An unmanned aircraft reads its airspeed from a tube that points forward from the nose. This part is the tube's front end.
- It meets the oncoming air and passes its full pressure into the tube. Static pressure is taken elsewhere.
- The tube is aluminium, 8 mm outside and 6 mm inside, cut square. The joint must be airtight and stay in line.
- The outside should run on from the tube without a step.
- Cruise is about 20 m/s, in rain and dust. The tip also gets knocked in handling.
- 150 a year.

Everything here is round about one axis, so I turn the tip from 6061 aluminium bar in two chuckings and anodise it against weather. It matches the tube's metal and its 8 mm outside.

A spigot 5.9 mm across and 6 mm long enters the 6 mm bore. The 0.05 mm left all round is a glue line, which seals the joint and keeps the tip straight. A 2.5 mm hole runs right through and carries the pressure to the tube.

Rain gets in by the same hole. Without a drain, a single large drop can bridge the hole, and water that passes it stays in the tube, so the airspeed can read wrong. I therefore ask the tube's designer for a 1 mm drain hole in its underside, 10 mm behind the joint and so clear of the spigot, drilled before the tip is glued in. The air that flows to the drain pushes drops on through the mouth and out. The drain bleeds off at least 2.5% of the pressure, which lowers the airspeed reading by over 1%; calibrate the sensor with the drain open.

The front edge has a 2 mm chamfer. It leaves a 4 mm face round the mouth, so the rim is 0.75 mm wide: slim in the airflow, but not a knife edge that the first knock would bend. The 16 mm body leaves enough to grip in the second chucking.

The part in build123d (millimetres):

```python
"""Pitot tip."""

from build123d import *

PITOT_D = 8
PITOT_TIP_L = 16
LOW = (Align.CENTER, Align.CENTER, Align.MIN)
HIGH = (Align.CENTER, Align.CENTER, Align.MAX)
PITOT_TIP_SPIGOT, PITOT_MOUTH, PITOT_CHAMFER = (5.9, 6), 2.5, 2  # the spigot ends short of the tube's drain hole, 10 behind the joint

with BuildPart() as tip:
    Cylinder(PITOT_D / 2, PITOT_TIP_L, align=LOW)
    chamfer(tip.edges().sort_by(Axis.Z)[-1], PITOT_CHAMFER)
    Cylinder(PITOT_TIP_SPIGOT[0] / 2, PITOT_TIP_SPIGOT[1], align=HIGH)
    Hole(PITOT_MOUTH / 2)

result = tip.part
```
